This is the back of a small indoor camera, 20,000 a year. Datum: Z 0 at its outer face, going inward; X/Y from the screen's centre, seen from the front, in mm.

It closes a shell with 1.6 walls; outline arcs R32.5 at 0/0, R10 at 0.5/27, R8.3 at -24.2/28.7; rim Z 1.65. Clamp the board (rear face Z 12.4, 1 thick) with 2x8 screws, heads 3.8, 5 deep in the shell, at 1.8/31.7, 25.2/11, 15.8/-22.2, -20.4/-17.5, -21/20.5. Cell 35x30x4 at 1/-3.1, from Z 3.5 on a foam pad. Wheel's ring, 10 across, 1 thick, tip Z 1.8, at 16.7/25.2, moves 0.5 towards 235°. The wheel, 23 across, rear Z 6.2, stands in a notch 24 across in the shell's wall: close it behind the wheel. Speaker box, to be held from behind, ends at Z 3.8: X -29.7 to -24.3 over Y 7.1 to 24.3, and X -28.1 to -18.6 over Y 23.9 to 32.6. Sockets: 23.1x5.1 at -5.9/16.3; upright USB-C 3.3x9 at 24.5/1.7. Stand: M3 screws, 6.5 deep, at -10/31.3 and 0/-24.5; pockets 5.2x4.6x2 at 0/-3.5, 0/-15.2. Tripod on the lower screw: seat 7.5 wide, 0.5 deep, from Y -19.5 to the bottom edge, 1.2 N m. A lanyard loops through two mouths in the shell's rim, up to Z 3.3: keep R4.4 round -28.9/33.4 free for it above the floor. Rating label 23x18x0.2 at -17/1. A reset pin enters through the shell's bottom wall at X 9.7, Z 10.7: keep it off the cell.

Everything on this cover can face along Z, so I mould it in PC-ABS with a straight pull and no slides. The floor is 1.5 mm, and a lip centres it in the shell.

Five posts rise to the board at Z 12.4. Each has a 2 mm floor under the screw head, so an 8 mm screw passes floor and board and leaves 5 mm for the shell. The seam stays 0.15 mm open, so the posts clamp the board.

The stand's threads are inserts in closed bosses. Their holes are 7.6 mm deep and end in a 1 mm roof, so a screw that enters 6.5 mm can't reach the inside.

The tripod's 1.2 N m is too much for a boss on a thin floor alone. Braces 1.2 mm thick tie it to the lip and to the cell fence's lower wall, raised to Z 10.2 as a beam. It runs into the post at 15.8/-22.2, but stops 1.2 mm short of the one at -20.4/-17.5, which only the fence and the lip reach, up to Z 6.4 and 6.2.

The wheel's ring runs in a groove with 0.3 mm of side play, which ends 0.05 mm beyond the click.

The part in build123d (millimetres):

```python
"""Rear cover."""

import math
from build123d import *

UP = (Align.CENTER, Align.CENTER, Align.MIN)
DRAFT = 1
PIN_DRAFT = 0.6
FIT = 0.1  # play between mouldings
BODY_R = 32.5
OUTLINE = ((0, 0, BODY_R), (0.5, 27, 10), (-24.2, 28.7, 8.3))
FACE = ((0, 0, 28), (0, 27, 7.5), (-24, 28.8, 6.3))  # the flat of the face; from it the rim falls to the edge
BACK_R = 0.9
SEAM_Z = 1.5
WALL = 1.6
RIB = 1
CAMERA_AT = FACE[2][:2]
CAMERA_Z = 11.8
LIGHT_AT = (-14.5, 31.3)
MIC_AT = (-6, 31.3)
WHEEL_AT = (16.7, 25.2)
WHEEL_D = 23
SPIGOT_D = 10
SPIGOT_PLAY = 0.3
CLICK, CLICK_TURN = 0.5, 235  # travel, and its way from +X: square to the shoulder
NOTCH_D = WHEEL_D + 2 * CLICK
LOBE_D, FILLER_Z = 13.4, 5.8  # the cover's lobe behind the wheel; it closes the notch up to here
BOARD_Z = 12.4
SCREWS = ((1.8, 31.7), (25.2, 11), (15.8, -22.2), (-20.4, -17.5), (-21, 20.5))
SCREW_HOLE = 2.2
POST_D = 5.9
POST_BORE = 4.1
POST_FLOOR = 2
USB_L = 7.35
USB_Y = -31
PORT = (9.4, 3.7)
PIN_HOLE_X = 9.7
SPEAKER_Y, SPEAKER_Z, SPEAKER = 15.7, 10.4, (15, 11, 3)
BOX_X = -29.7
BOX_DEEP = 5.4
BOX_WALL = 1.1
BOX = (SPEAKER[0] + 2 * BOX_WALL, SPEAKER[1] + 2 * BOX_WALL)
BOX_BACK, BOX_Z = BOX_X + BOX_DEEP, SPEAKER_Z - BOX[1] / 2
STOOL = ((-28.1, -18.6), (23.9, 32.6), (BOX_Z, CAMERA_Z - 0.2))  # behind the camera
CARD_Y = -2.2
CARD_SOCKET = (14.7, 14.5, 1.8)
CARD_X = -29.3
LANYARD_TURNS = (108, 162)
LANYARD_R = 4.4
LIP_Z, COLLAR_Z = 3.3, 3.8
EXPANSION_AT, EXPANSION = (-6, 16.3), (24.6, 5.8)  # window for Grove socket and header
GROVE_SHIFT = 0.35
INSERTS = ((-10, 31.3), (0, -24.5))
INSERT_D = 4
INSERT_BOSS = 7.2
INSERT_HOLE = 7.6  # takes an M3 x 10 through a plate of 3.5
ADAPTER_SEAT, ADAPTER_Y = (7.5, 0.5), -19.5  # wide and deep, for the tripod adapter
STAND_SLOTS, STAND_SLOT = ((0, -3.5), (0, -15.2)), (5.2, 4.6, 2)
LABEL_AT, LABEL = (-17, 1), (23, 18, 0.2)
CELL_AT = (1, -3.1)
CELL = (35, 30, 4)
CELL_GAP = 0.5
FENCE_Z = 6.4
ROOF_Z = STAND_SLOT[2] + RIB
BEAM_Z, BRACE_Z, APRON_Z = 10.2, 8.2, 6.2  # the fence's lower run, the braces of the tripod's boss, and the lip before it
BRACE_W, BRACE_PITCH, BRACE_TURNS = 1.2, 4.4, (40, 90, 140)
BOX_RIB_PITCH = 4.5
PARTS = {
    "bottom usb": (0, USB_Y + USB_L / 2, 0, True),
    "rear usb": (24.5, 1.7, 90, True),
    "header": (-12.4, EXPANSION_AT[1], 0, True),
    "grove": (0.5, EXPANSION_AT[1] - GROVE_SHIFT, 0, True),
    "encoder": (*WHEEL_AT, CLICK_TURN - 180, True),
    "reset": (PIN_HOLE_X, -25.6, 0, True),
    "cell": (-24, -9, 90, True),
    "speaker": (-21.5, 1.5, 0, True),
    "display": (18.5, -11.3, 90, True),
    "camera": (-13.4, CAMERA_AT[1], -90, True),
    "card": (CARD_X + CARD_SOCKET[1] / 2, CARD_Y, -90, False),
    "microphone": (*MIC_AT, 0, False),
    "light": (*LIGHT_AT, 0, False),
}


def lean(height, angle=DRAFT):
    return height * math.tan(math.radians(angle))


def polar(radius, angle, about=(0, 0)):
    return about[0] + radius * math.cos(math.radians(angle)), about[1] + radius * math.sin(math.radians(angle))


def teardrop(z, inset=0.0, circles=OUTLINE):
    """Three arcs and the tangents between them, at height z."""
    ways = [math.degrees(math.atan2(b[1] - a[1], b[0] - a[0]) - math.acos((a[2] - b[2]) / math.dist(a[:2], b[:2]))) for a, b in zip(circles, circles[1:] + circles[:1])]
    with BuildSketch(Plane.XY.offset(z)) as sketch:
        with BuildLine():
            for k, (x, y, r) in enumerate(circles):
                start, sweep, after = ways[k - 1], (ways[k] - ways[k - 1]) % 360, circles[(k + 1) % 3]
                arc = ThreePointArc(*(polar(r - inset, start + sweep * t, (x, y)) for t in (0, 0.5, 1)))
                Line(arc @ 1, polar(after[2] - inset, ways[k], after))
        make_face()
    return sketch.sketch


def middle(span):
    return (span[0] + span[1]) / 2


bay = (CELL[0] + 2 * CELL_GAP, CELL[1] + 2 * CELL_GAP)
inside = Plane.XY.offset(SEAM_Z)
with BuildPart() as cover:
    with BuildSketch():
        add(teardrop(0))
        with Locations(WHEEL_AT):
            Circle(LOBE_D / 2)
    extrude(amount=SEAM_Z)
    fillet(cover.edges().group_by(Axis.Z)[0], BACK_R)
    with BuildSketch(inside):  # lip inside the shell, led round the lanyard's channel
        add(teardrop(0, WALL + FIT))
        with Locations(polar(OUTLINE[2][2] - WALL, sum(LANYARD_TURNS) / 2, OUTLINE[2])) as corner:
            Circle(LANYARD_R, mode=Mode.SUBTRACT)
        with BuildSketch(mode=Mode.SUBTRACT):
            add(teardrop(0, WALL + FIT + RIB))
            with Locations(*corner.local_locations):
                Circle(LANYARD_R + RIB, mode=Mode.SUBTRACT)
    extrude(amount=LIP_Z - SEAM_Z, taper=DRAFT)
    with BuildSketch(inside):  # wall that closes the wheel's notch, and the lobe's outer ring
        add(teardrop(0))
        add(teardrop(0, WALL + FIT + RIB / 2), mode=Mode.SUBTRACT)
        with Locations(WHEEL_AT):
            Circle(NOTCH_D / 2, mode=Mode.INTERSECT)
            Circle(LOBE_D / 2)
    extrude(amount=FILLER_Z - SEAM_Z, taper=DRAFT)
    mid_click, high, reach = polar(CLICK / 2, CLICK_TURN, WHEEL_AT), FILLER_Z - SEAM_Z, CLICK + FIT / 2 - SPIGOT_PLAY
    groove, pin = SPIGOT_D + 2 * SPIGOT_PLAY, SPIGOT_D / 2 - RIB - SPIGOT_PLAY - CLICK / 2
    with BuildSketch(inside):  # groove for the wheel's spigot: it takes a knock from the side, and its end backs up the click's stop
        with Locations(polar(reach / 2, CLICK_TURN, WHEEL_AT)):
            SlotOverall(groove + reach, groove, rotation=CLICK_TURN)
    extrude(amount=high, taper=-DRAFT, mode=Mode.SUBTRACT)
    with Locations((*mid_click, SEAM_Z)):
        Cone(pin, pin - lean(high, 2), high, align=UP)
        Cone(pin - 1.3 * RIB - lean(high), pin - 1.3 * RIB, high, align=UP, mode=Mode.SUBTRACT)
    with BuildSketch(inside):  # roofs of the stand slots
        with Locations(*STAND_SLOTS):
            Rectangle(STAND_SLOT[0] + 2 * RIB, STAND_SLOT[1] + 2.4 * RIB)
    extrude(amount=ROOF_Z - SEAM_Z)
    with BuildSketch(inside):  # fence round the cell
        with Locations(CELL_AT):
            RectangleRounded(bay[0] + 2.2 * RIB, bay[1] + 2.2 * RIB, 1.6)
            RectangleRounded(*bay, 0.5, mode=Mode.SUBTRACT)
    extrude(amount=FENCE_Z - SEAM_Z, taper=PIN_DRAFT)
    tripod, beam_y = INSERTS[1], CELL_AT[1] - bay[1] / 2
    with BuildSketch(inside):  # its lower run is raised as a beam, which joins the post at 15.8/-22.2 and bars a stray reset pin
        with Locations((CELL_AT[0], beam_y)):
            Rectangle(bay[0] - RIB, BRACE_W, align=(Align.CENTER, Align.MAX))
    extrude(amount=BEAM_Z - SEAM_Z, taper=PIN_DRAFT)
    with BuildSketch(inside):  # braces from the tripod's boss to the lip on both sides, and to the beam
        with Locations(tripod):
            Rectangle(2 * BODY_R, BRACE_W)
            for turn in BRACE_TURNS:
                Rectangle(BODY_R, BRACE_W, rotation=turn, align=(Align.MIN, Align.CENTER))
        Circle(BODY_R - WALL - 3 * FIT, mode=Mode.INTERSECT)
        with Locations((0, beam_y - BRACE_W / 2)):
            Rectangle(2 * BODY_R, BODY_R, align=(Align.CENTER, Align.MAX), mode=Mode.INTERSECT)
    extrude(amount=BRACE_Z - SEAM_Z, taper=PIN_DRAFT)
    with BuildSketch(inside):  # below the beam the lip is raised, and tied to the boss
        Circle(BODY_R - WALL - FIT)
        Circle(BODY_R - WALL - FIT - BRACE_W, mode=Mode.SUBTRACT)
        with Locations((0, beam_y)):
            Rectangle(2 * BODY_R, BODY_R, align=(Align.CENTER, Align.MAX), mode=Mode.INTERSECT)
        with Locations(tripod):
            with GridLocations(BRACE_PITCH, 0, 2, 1):
                Rectangle(BRACE_W, BODY_R + tripod[1] - WALL - BRACE_W, align=(Align.CENTER, Align.MAX))
    extrude(amount=APRON_Z - SEAM_Z, taper=DRAFT)
    with Locations((0, ADAPTER_Y + RIB / 2, SEAM_Z)):  # the floor keeps its thickness behind the adapter's seat
        Box(ADAPTER_SEAT[0] + 2 * RIB, BODY_R + ADAPTER_Y - WALL - RIB / 2, ADAPTER_SEAT[1], align=(Align.CENTER, Align.MAX, Align.MIN))
    with BuildSketch(inside):  # collars of the ports; ribs that hold the speaker box
        with Locations(EXPANSION_AT):
            RectangleRounded(EXPANSION[0] + 2.2 * RIB, EXPANSION[1] + 2.2 * RIB, 1)
        with Locations(PARTS["rear usb"][:2]):
            SlotOverall(PORT[0] + 2.2 * RIB, PORT[1] + 2.2 * RIB, rotation=90)
        with Locations((BOX_BACK, SPEAKER_Y)):
            with GridLocations(0, BOX_RIB_PITCH, 1, 4):
                Rectangle(BODY_R + BOX_BACK - WALL - FIT - RIB / 2, RIB, align=(Align.MAX, Align.CENTER))
        with Locations((BOX_BACK, SPEAKER_Y - BOX[0] / 2)):
            Rectangle(RIB, middle(STOOL[1]) - SPEAKER_Y + BOX[0] / 2 + 2, align=(Align.MAX, Align.MIN))
    extrude(amount=COLLAR_Z - SEAM_Z, taper=DRAFT)
    post_h, bore_h = BOARD_Z - SEAM_Z, BOARD_Z - POST_FLOOR
    with Locations(*[(*at, SEAM_Z) for at in SCREWS]):  # posts that clamp the board
        Cone(POST_D / 2 + lean(post_h, PIN_DRAFT), POST_D / 2, post_h, align=UP)
    with Locations(*[(*at, SEAM_Z) for at in INSERTS]):  # closed bosses of the inserts
        Cone(INSERT_BOSS / 2 + lean(INSERT_HOLE, PIN_DRAFT), INSERT_BOSS / 2, INSERT_HOLE + RIB - SEAM_Z, align=UP)
    with Locations(*SCREWS):
        Cone(POST_BORE / 2 + lean(bore_h, PIN_DRAFT), POST_BORE / 2, bore_h, align=UP, mode=Mode.SUBTRACT)
        Cylinder(SCREW_HOLE / 2, BOARD_Z, align=UP, mode=Mode.SUBTRACT)
    with Locations(*INSERTS):
        Cone(INSERT_D / 2 + 0.02, INSERT_D / 2 + 0.02 - lean(INSERT_HOLE, PIN_DRAFT), INSERT_HOLE, align=UP, mode=Mode.SUBTRACT)
    with BuildSketch():
        with Locations(EXPANSION_AT):
            RectangleRounded(EXPANSION[0] + 2 * lean(COLLAR_Z), EXPANSION[1] + 2 * lean(COLLAR_Z), 0.4)
        with Locations(PARTS["rear usb"][:2]):
            SlotOverall(PORT[0] + 2 * lean(COLLAR_Z), PORT[1] + 2 * lean(COLLAR_Z), rotation=90)
    extrude(amount=COLLAR_Z + 0.1, taper=DRAFT, mode=Mode.SUBTRACT)
    with Locations(*STAND_SLOTS):
        Box(*STAND_SLOT, align=UP, mode=Mode.SUBTRACT)
    with Locations((0, ADAPTER_Y)):
        Box(ADAPTER_SEAT[0], BODY_R, ADAPTER_SEAT[1], align=(Align.CENTER, Align.MAX, Align.MIN), mode=Mode.SUBTRACT)
    with BuildSketch():  # recess for the rating label
        with Locations(LABEL_AT):
            RectangleRounded(*LABEL[:2], 1)
    extrude(amount=LABEL[2], mode=Mode.SUBTRACT)

result = cover.part
```
